This is the upper body of a bench mini centrifuge; it carries all other parts. Datum: rotor axis, bench at z 0, front toward −y; mm.

- Drive: three grommets, bore 6, at radius 21.5 from −y, seated at z 57, 6.5 high. Motor 27.7 across, sway limited to 1.15.
- Deck at z 54. Cowl bosses, 5 across, at radius 30.5 from +y.
- Fixing points: base (±51.5, −28), (±42, 45) at z 41; latch frame (21, −72), (−33, −72) and board (±30, −34.5) at z 46.5. Tapping screws: 2.9 × 9.5 for base and grommets, 2.2 × 6.5 for latch frame, board and cowl.
- Lid: pins 3 × 20 on y 71.5, z 56.5; knuckles 4.5 wide at x ±31.5; tongue 10 wide at x −21.5.
- Lid switch: in the latch frame, top z 28, held down by this part at x −30.
- Front: pad 15 wide at x −8, top z 39; tab 11.5 wide at x 9.5, z 29 to 35, swinging 9° about y −80, z 49.8.
- Rear, z 27: switch 19.2 × 13.1 at x −22; socket 8 at x 22.
- Spills stay off the motor; ethanol wiping.
- 20,000 a year.

So many fixing points at different heights call for one moulding. I choose ABS with a 2 mm wall, and the volume pays for the slides that form the front windows, rear ports and hinge bores.

The motor opening is 30 mm, which gives the 27.7 mm can its 1.15 mm of sway. It stands on a dais 3 mm above the deck with a 0.8 mm kerb, so a puddle does not run in. Three 6 mm posts on the dais carry the grommets.

Bosses for base, latch frame and board hang from the deck's underside, so all these screws are driven from below. The cowl's bosses stand in shallow sockets on the deck.

Along the back runs a hinge bar with a trough for each lid knuckle. It is cored from below to keep its wall even. A core only out to x ±26.75 would leave 4.5 mm of ABS under the bores between the troughs and the bar's ends, over twice the wall, which can sink. So each end has a core too, 6 × 3.2 mm at x ±39, up to z 53.5, which leaves 1.5 mm under the bore. The 3.05 mm bores grip only the knurls of the pins. A slot behind each pin's inner end lets a blade lever it out when the lid is changed.

The part in CadQuery (millimetres):

```python
"""Housing."""

import cadquery as cq
import math

WALL, BOTTOM, DECK = 2, 2, 54
FOOT_LINE = [(44, 79), (60.5, 68), (70, 50), (74, 30), (74, 0), (70, -35), (60.5, -68), (41, -94), (0, -105.5)]
SHOULDER_LINE = [(40, 76), (54, 68), (61, 52), (65, 31), (67, 0), (64.5, -31), (55.5, -62), (36, -83.5), (0, -92)]
DECK_LINE = [(34, 64), (46, 60), (54.5, 50), (61, 30), (63.5, 0), (61, -30), (52.5, -60), (34, -81), (0, -90.5)]
LEDGE = [(-60, 35.5), (-25, 37.5), (5, 42.5), (35, 48.5), (64, 52.5)]  # y, z along the ledge
LEDGE_LOW, LEDGE_HIGH = LEDGE[0][1], LEDGE[-1][1]
CROWN_Y, LEAN = 10, 0.0012  # deck wall and lid draw in toward the crown by this share for each mm of height
RECESS_W, RECESS_DEEP = 32, 2.2
SLOT_END, SLOT_TOP, NOTCH_TOP, SILL_Z = -28, 37.5, 38.5, 31
DAIS_D, DAIS_H, MOTOR_HOLE = 54, 3, 30
CASE_SCREWS = [(s * x, y) for x, y in ((51.5, -28), (42, 45)) for s in (1, -1)]
CASE_BOSS_Z = 41
PORT_X, PORT_Z, ROCKER_CUT, SOCKET_HOLE = 22, 27, (19.2, 13.1), 8.3
BIG_PILOT = 2.3
SMALL_PILOT = 1.7
SMALL_CLEAR = 2.7
SMALL_BOSS = 5
HINGE_Y = 71.5
HINGE_Z = 56.5
BAR_HALF, BAR_R, BAR_BACK = 44, 3, 75.5
END_CORE_X, END_CORE_L = 39, 6  # between each knuckle's trough and the bar's end
KNUCKLE_X = 31.5
KNUCKLE_W = 4.5
KNUCKLE_R = 3.2
HINGE_PIN_D = 3
HINGE_PIN_L = 20
PIN_PLAY = 0.05
PLAY = 0.3
TONGUE_X = -21.5
TONGUE_Y = -89.1
TONGUE_T = 2.1
TONGUE_SKEW = 18.5
SWITCH_TOP = 28
RELEASE_X = 9.5
TAB_W = 11.5
LEVER_Z = 29
PIVOT_Y = -80
PIVOT_Z = 49.8
RELEASE_SWING = 9
PAD_X, PAD_W, PAD_Z, PAD_TOP, PAD_BACK, PAD_FRONT, PAD_TRAVEL = -8, 15, 30, 39, -85, (-95, -96.5), 4
FRAME_SCREWS = [(21, -72), (-33, -72)]
SEAT_Z = 46.5
RIB_T = 1.4
MOUNT_R = 21.5
GROMMET_H = 6.5
POST_D = 6
GROMMET_Z = DECK + DAIS_H
COWL_SCREW_R = 30.5
BOARD_Y = -34.5
BOARD_SCREW_X = 30
BOARD_SCREWS = [(s * BOARD_SCREW_X, BOARD_Y) for s in (1, -1)]


def slope(angle):
    return math.tan(math.radians(angle))


def ring(radius, count, start):
    angles = [math.radians(start + k * 360 / count) for k in range(count)]
    return [(radius * math.cos(a), radius * math.sin(a)) for a in angles]


def post(spots, d, z0, z1, draft=0.75):
    """Round posts or cored holes, d across at z0, that narrow toward z1."""
    places = cq.Workplane(origin=(0, 0, z0)).pushPoints(spots)
    if not draft:
        return places.circle(d / 2).extrude(z1 - z0)
    high = abs(z1 - z0)
    cone = cq.Solid.makeCone(d / 2, d / 2 - high * slope(draft), high, cq.Vector(0, 0, 0), cq.Vector(0, 0, z1 - z0))
    return places.eachpoint(cone)


def block(x, y, size, z0, z1, draft=1, corner=0):
    """A rib or pocket of this size at z0, that narrows toward z1; with a negative draft it widens."""
    high = abs(z1 - z0)
    if draft < 0:
        return block(x, y, [v - 2 * high * slope(draft) for v in size], z1, z0, -draft, corner)
    profile = cq.Sketch().rect(*size)
    if corner:
        profile = profile.vertices().fillet(corner)
    plane = cq.Plane(origin=(x, y, z0), xDir=(1, 0, 0), normal=(0, 0, z1 - z0))
    return cq.Workplane(plane).placeSketch(profile).extrude(high, taper=draft)


def across(profile, x0, x1):
    """A profile of y, z points, drawn along x."""
    return cq.Workplane("YZ", origin=(x0, 0, 0)).polyline(profile).close().extrude(x1 - x0)


def skewed(profile, w):
    """A profile of y, z points at the tongue's middle, drawn along the deck's wall to this width."""
    shift = w * slope(TONGUE_SKEW)
    points = [cq.Vector(TONGUE_X - w / 2, y + shift / 2, z) for y, z in profile]
    wire = cq.Wire.makePolygon(points, close=True)
    return cq.Workplane(obj=cq.Solid.extrudeLinear(wire, [], cq.Vector(w, -shift, 0)))


def outline(half, inset, z, share=1):
    """A closed outline at height z, moved in by inset and drawn toward the crown to this share of its size."""
    points = [cq.Vector(x, y) for x, y in half + [(-x, y) for x, y in half[-2::-1]]]
    steps = [0.0]
    for a, b in zip(points, points[1:]):
        steps.append(steps[-1] + (b - a).Length)
    curve = cq.Edge.makeSpline(points, tangents=[cq.Vector(1, 0, 0)] * 2, parameters=steps, scale=False)
    crown = cq.Vector(0, CROWN_Y)
    inward = [curve.tangentAt(s, mode="parameter").cross(cq.Vector(0, 0, 1)) for s in steps]
    points = [crown + (p + n * inset - crown) * share + cq.Vector(0, 0, z) for p, n in zip(points, inward)]
    side = cq.Edge.makeSpline(points, tangents=[cq.Vector(share, 0, 0)] * 2, parameters=steps, scale=False)
    return cq.Wire.assembleEdges([side, cq.Edge.makeLine(points[-1], points[0])])


def lean(z):
    return 1 + LEAN * (DECK - z)


def below(line, drop=0):
    """All that lies below a wave of y, z points."""
    wave = [(y, z - drop) for y, z in line]
    return (
        cq.Workplane("YZ", origin=(-120, 0, 0))
        .spline(wave, tangents=[(1, 0), (1, 0)])
        .lineTo(140, wave[-1][1])
        .lineTo(140, -30)
        .lineTo(-140, -30)
        .lineTo(-140, wave[0][1])
        .close()
        .extrude(240)
    )


def skirt(inset):
    wires = [outline(FOOT_LINE, inset, BOTTOM - 0.2 * bool(inset)), outline(SHOULDER_LINE, inset, DECK)]
    return cq.Workplane(obj=cq.Solid.makeLoft(wires))


def deck(inset, top):
    return cq.Workplane(obj=cq.Solid.makeLoft([outline(DECK_LINE, inset, z, lean(z)) for z in (LEDGE_LOW - 5, top)]))


def case(inset):
    """The housing's outer form, or its room with the wall as inset: skirt, raised deck with the front recess, and the motor's dais."""
    form = deck(inset, DECK - inset)
    if not inset:
        form = form.faces(">Z").edges().fillet(0.8)
    recess = block(0, -90, (RECESS_W + 2 * inset, 24), LEDGE_LOW - inset, DECK + 1, -1)
    return (
        form.union(skirt(inset).intersect(below(LEDGE, inset)))
        .cut(recess.cut(deck(inset + RECESS_DEEP, DECK + 2)))
        .union(post([(0, 0)], DAIS_D - 2 * inset, DECK - inset, GROMMET_Z - inset, 5))
    )


MOUNTS, COWL_SCREWS = ring(MOUNT_R, 3, -90), ring(COWL_SCREW_R, 3, 90)
# y of the sloping back wall at the height of the ports
BACK_Y = FOOT_LINE[0][1] + (SHOULDER_LINE[0][1] - FOOT_LINE[0][1]) * (PORT_Z - BOTTOM) / (DECK - BOTTOM)


def hinge_bores(d, x0, x1):
    bore = cq.Workplane("YZ", origin=(x0, HINGE_Y, HINGE_Z)).circle(d / 2).extrude(x1 - x0)
    return bore.mirror("YZ", union=True)


def pressed(y):
    """The height of the tab's underside at y, at the end of its swing."""
    return PIVOT_Z - (PIVOT_Z - LEVER_Z) / math.cos(math.radians(RELEASE_SWING)) + (y - PIVOT_Y) * slope(RELEASE_SWING)


def pad_outline(grow=0):
    left, right = PAD_X - PAD_W / 2 - grow, PAD_X + PAD_W / 2 + grow
    return [(left, PAD_FRONT[0] - grow), (right, PAD_FRONT[1] - grow), (right, PAD_BACK + grow), (left, PAD_BACK + grow)]


def front_windows(front=-108):
    """From the left: the slot, the pad's window, the notch, and the tab's window, whose floor ends its swing."""
    back, tab_top = -85.5, LEDGE_LOW + 0.1
    slot = (
        cq.Workplane("XZ", origin=(SLOT_END, -83, LEDGE_LOW))
        .rect(PAD_X - SLOT_END, SLOT_TOP - LEDGE_LOW, centered=False)
        .extrude(-front - 83)
        .edges("|Y and >Z")
        .fillet(1)
    )
    pad = across([(back, SILL_Z), (back, PAD_TOP), (front, PAD_TOP), (front, SILL_Z)], PAD_X - PAD_W / 2 - PLAY, PAD_X + PAD_W / 2 + PLAY)
    notch = across([(back, LEDGE_LOW), (back, NOTCH_TOP), (front, NOTCH_TOP), (front, LEDGE_LOW)], PAD_X, RELEASE_X - TAB_W / 2)
    tab = across([(back, pressed(back)), (back, tab_top), (front, tab_top), (front, pressed(front))], RELEASE_X - TAB_W / 2 - PLAY, RELEASE_X + TAB_W / 2 + PLAY)
    return slot.union(pad).union(notch).union(tab)


def front_wells():
    """The slot goes down through the ledge, whose edge backs the tongue, and the pad sinks behind its sill."""
    edge = TONGUE_Y - TONGUE_T - PLAY
    return (
        cq.Workplane(origin=(0, 0, PAD_Z - PAD_TRAVEL - 2))
        .polyline(pad_outline(PLAY + 0.1))
        .close()
        .extrude(SILL_Z - PAD_Z + PAD_TRAVEL + 2, taper=1)
        .union(skewed([(edge - 0.1, SILL_Z), (edge, LEDGE_LOW), (edge + 8.5, LEDGE_LOW), (edge + 8.5, SILL_Z)], 2 * (TONGUE_X - SLOT_END)))
    )


def rear_ports(reach=3):
    """The openings for the power switch and the socket."""
    return (
        cq.Workplane("XZ", origin=(0, BACK_Y - WALL - 1, 0))
        .moveTo(-PORT_X, PORT_Z)
        .rect(*ROCKER_CUT)
        .moveTo(PORT_X, PORT_Z)
        .circle(SOCKET_HOLE / 2)
        .extrude(-WALL - 1 - reach)
    )


def pry_slots(reach=6):
    """Behind each hinge pin's inner end: a blade levers the pin out when the lid is changed."""
    return (
        cq.Workplane(origin=(0, HINGE_Y - 0.5, HINGE_Z))
        .pushPoints([(s * (BAR_HALF - HINGE_PIN_L - 1), 0) for s in (1, -1)])
        .box(4, reach, HINGE_PIN_D - 1, centered=(True, False, True))
    )


def hinge_bar():
    """The bar along the back: rounded in front, with round ends and a trough for each knuckle."""
    front = HINGE_Y - BAR_R - 0.1
    bar = (
        block(0, (front + BAR_BACK) / 2, (2 * BAR_HALF, BAR_BACK - front), LEDGE_HIGH - 1, HINGE_Z + BAR_R, 1, 3.3)
        .faces(">Z")
        .edges()
        .fillet(BAR_R - 0.1)
        .cut(hinge_bores(2 * (KNUCKLE_R + PLAY), KNUCKLE_X - KNUCKLE_W / 2 - PLAY, KNUCKLE_X + KNUCKLE_W / 2 + PLAY))
    )
    for s in (1, -1):
        bar = bar.cut(block(s * KNUCKLE_X, HINGE_Y, (KNUCKLE_W + 2 * PLAY + 0.02, 12), HINGE_Z - KNUCKLE_R, HINGE_Z + 5, -1))
        # The sill is only behind the pin: in front the shut lid's knuckle has room
        bar = bar.cut(block(s * KNUCKLE_X, HINGE_Y - 2, (KNUCKLE_W + 2 * PLAY - 0.02, 5), HINGE_Z - KNUCKLE_R - 0.5, HINGE_Z - 2, -1))
    return bar


def bar_core():
    """The bar is hollow from below: deeply between the pins, and less so under them, out to the bar's ends."""
    floor, y = LEDGE_HIGH - WALL - 0.5, HINGE_Y + 0.4
    deep = block(0, y, (2 * (BAR_HALF - HINGE_PIN_L) - 9, 3.4), floor, HINGE_Z + 0.8, 1.5, 1)
    core = deep.union(block(0, y, (2 * KNUCKLE_X - KNUCKLE_W - 5, 3.2), floor, HINGE_Z - 3, 1.5, 1))
    for s in (1, -1):
        core = core.union(block(s * END_CORE_X, y, (END_CORE_L, 3.2), floor, HINGE_Z - 3, 1.5, 1))
    return core


ceiling = DECK - WALL
housing = case(0).union(hinge_bar()).cut(case(WALL)).cut(bar_core())

# Motor opening with a kerb against spills, grommet posts, and the sockets that the cowl's bosses stand in
housing = (
    housing.union(post([(0, 0)], MOTOR_HOLE + 1.8, GROMMET_Z, GROMMET_Z + 0.8, 2))
    .cut(post([(0, 0)], MOTOR_HOLE, GROMMET_Z + 1, ceiling, 0))
    .union(post(MOUNTS, POST_D, GROMMET_Z, GROMMET_Z + GROMMET_H))
    .cut(post(MOUNTS, BIG_PILOT, GROMMET_Z + GROMMET_H, ceiling, 0))
    .union(post(COWL_SCREWS, SMALL_BOSS + 3, DECK, DECK + 2, 3))
    .cut(post(COWL_SCREWS, SMALL_BOSS + 0.6, DECK + 2, DECK, 4))
    .cut(post(COWL_SCREWS, SMALL_CLEAR, DECK, ceiling, 0))
)

# Bosses for base, latch frame and board
housing = (
    housing.union(post(CASE_SCREWS, 6.2, ceiling, CASE_BOSS_Z))
    .cut(post(CASE_SCREWS, BIG_PILOT + 0.1, CASE_BOSS_Z, ceiling, 0.5))
    .union(post(FRAME_SCREWS + BOARD_SCREWS, SMALL_BOSS, ceiling, SEAT_Z))
    .cut(post(FRAME_SCREWS + BOARD_SCREWS, SMALL_PILOT, SEAT_Z, ceiling + 0.5, 0))
)

# A rib shuts the lid switch into its seat
rib = block(SLOT_END - 2.2, -89, (RIB_T, 9), LEDGE_LOW - WALL, SWITCH_TOP + 0.2).intersect(skirt(WALL / 2))
housing = (
    housing.union(rib)
    .cut(front_windows())
    .cut(front_wells())
    .cut(rear_ports())
    .cut(pry_slots())
    .cut(hinge_bores(HINGE_PIN_D + PIN_PLAY, BAR_HALF - HINGE_PIN_L, BAR_HALF + 1))
)

result = housing
```
